A motor driver, 70 × 44 × 22 mm, is screwed to the front face of a beam 30 mm deep and 60 mm high, together with its plugs. All of them are sealed in themselves, but a rotating brush throws dirty water and grit at them. Design their cover.

From the beam's front face, the bristle tips sweep past at 45 mm. The cover starts where a neighbouring cover ends and runs 145 mm to the outer face of an end piece, which is 41.7 mm deep and 58.2 mm high and stands 0.3 mm above the beam's underside. The beam's lower flange is 6 mm thick and may be tapped; its top must stay clear for other parts. The brush can be dropped out from between its bearings, which service people must not disturb when they get at the driver. 240 a year.

The driver and its plugs are already sealed, so I make a splash guard that drains, and not a second sealed box. One sheet of 1.52 mm 5052-H32 is laser-cut and folded twice into a channel 145 mm long.

Its front stands 43.5 mm from the beam, which leaves 1.5 mm to the bristles and 0.3 mm to the end piece. That is tight, and thin sheet helps. The top ends 0.2 mm short of the beam and lies flush with its upper face, so nothing is in the way there; a bead of sealant closes that seam. The bottom runs 19 mm under the beam, and two M4 screws hold it from below.

Two 6 mm drain holes sit in the floor near the ends, so that water leaves whichever side the robot leans to. When it tips forward or back, a puddle up to 18 mm wide stays beside the holes until it levels out, which the sealed driver and plugs can bear. The cover comes off forward, so the brush has to be dropped out first. After that, service undoes only two screws and the bead, and the bearings stay where they are.

The model, in build123d:

```python
"""Driver cover. X runs from the beam toward the brush, Y along the beam and Z up. The origin lies away from the part:
the beam's front face is at X 356, its underside at Z 53, and the cover starts at Y 340."""

from math import acos, sin, tan
from build123d import *

GAUGE_16, GAUGE_14, GAUGE_13, GAUGE_11 = 1.52, 1.9, 2.28, 3.04
BEND_R = {GAUGE_16: 2, GAUGE_14: 2, GAUGE_13: 2.5, GAUGE_11: 4}
CLEAR = {3: 3.4, 4: 4.5, 5: 5.5, 6: 6.6, 8: 9}
BEAM_X = 326
BEAM_W = 30
BEAM_Z = 83
BEAM_H = 60
BEAM_FACE, BEAM_TOP, BEAM_FOOT = BEAM_X + BEAM_W, BEAM_Z + BEAM_H / 2, BEAM_Z - BEAM_H / 2
TOP_SCREW_X = 345
COVER_X, COVER_LAP, COVER_JOINT, COVER_END = 399.5, 337, 340, 485
DRIVER_COVER_SCREWS = (360, 465)
DRIVER_DRAINS = (348, 474)
DRAIN_D = 6
COVER_MID = 377
X, Y, Z = Vector(1, 0, 0), Vector(0, 1, 0), Vector(0, 0, 1)


def outline(*corners):
    """A face through corners (u, v), or (u, v, radius) where they are rounded."""
    points, runs = [Vector(*c[:2]) for c in corners], []
    for k, (corner, p) in enumerate(zip(corners, points)):
        back, on = (points[k - 1] - p).normalized(), (points[(k + 1) % len(points)] - p).normalized()
        if len(corner) > 2 and corner[2]:
            half = acos(back.dot(on)) / 2
            reach = corner[2] / tan(half)
            runs.append((p + back * reach, p + (back + on).normalized() * (corner[2] / sin(half) - corner[2]), p + on * reach))
        else:
            runs.append((p,))
    edges = []
    for run, following in zip(runs, runs[1:] + runs[:1]):
        if len(run) == 3:
            edges.append(Edge.make_three_point_arc(*run))
        if (run[-1] - following[0]).length > 1e-6:
            edges.append(Edge.make_line(run[-1], following[0]))
    face = Face(Wire(edges))
    return face if face.normal_at().Z > 0 else -face


def folded(t, *points):
    """The section of a bent sheet of thickness t that lies to the left of a line through the points."""
    points, r, line, back = [Vector(*p) for p in points], BEND_R[t], [], []
    ways = [(b - a).normalized() for a, b in zip(points, points[1:])]
    for p, a, b in zip(points, ways[:1] + ways, ways + ways[-1:]):
        turn, q = a.cross(b).Z, p + Z.cross(a + b) * (t / (1 + a.dot(b)))
        radii = (0, 0) if abs(turn) < 1e-6 else (r + t, r) if turn > 0 else (r, r + t)
        line.append((p.X, p.Y, radii[0]))
        back.append((q.X, q.Y, radii[1]))
    return outline(*line, *back[::-1])


def across(face, y0, y1, mode=Mode.ADD):
    """Extrudes a side view (x, z) from y0 to y1."""
    extrude(Plane.XZ.offset(-y0) * face, y1 - y0, dir=Y, mode=mode)


def facing(point, way, side=None):
    """A place at the point whose Z points that way."""
    return Plane(point, x_dir=side or (Y if abs(way.X) > 0.9 else X), z_dir=way).location


def sink(profile, way, points):
    """Holes of one half section, sunk at the points into a face that looks that way."""
    with Locations(*[facing(p, way) for p in points]):
        add(Solid.revolve(Plane.XZ * outline(*profile), 360, Axis.Z), mode=Mode.SUBTRACT)


def drill(d, depth, way, points):
    sink([(0, 0), (d / 2, 0), (d / 2, -depth), (0, -depth)], way, points)


def cover(y0, y1, screws, drains):
    # A drained splash guard, with a bead of sealant in its top seam. Driver and plugs under it are each sealed by themselves
    t = GAUGE_16
    across(folded(t, (COVER_LAP, BEAM_FOOT - t), (COVER_X, BEAM_FOOT - t), (COVER_X, BEAM_TOP), (BEAM_FACE + 0.2, BEAM_TOP)), y0, y1)
    drill(CLEAR[4], t, Z, [(TOP_SCREW_X, y, BEAM_FOOT) for y in screws])
    drill(DRAIN_D, t, Z, [(COVER_MID, y, BEAM_FOOT) for y in drains])


with BuildPart() as part:
    cover(COVER_JOINT, COVER_END, DRIVER_COVER_SCREWS, DRIVER_DRAINS)

result = part.part
```
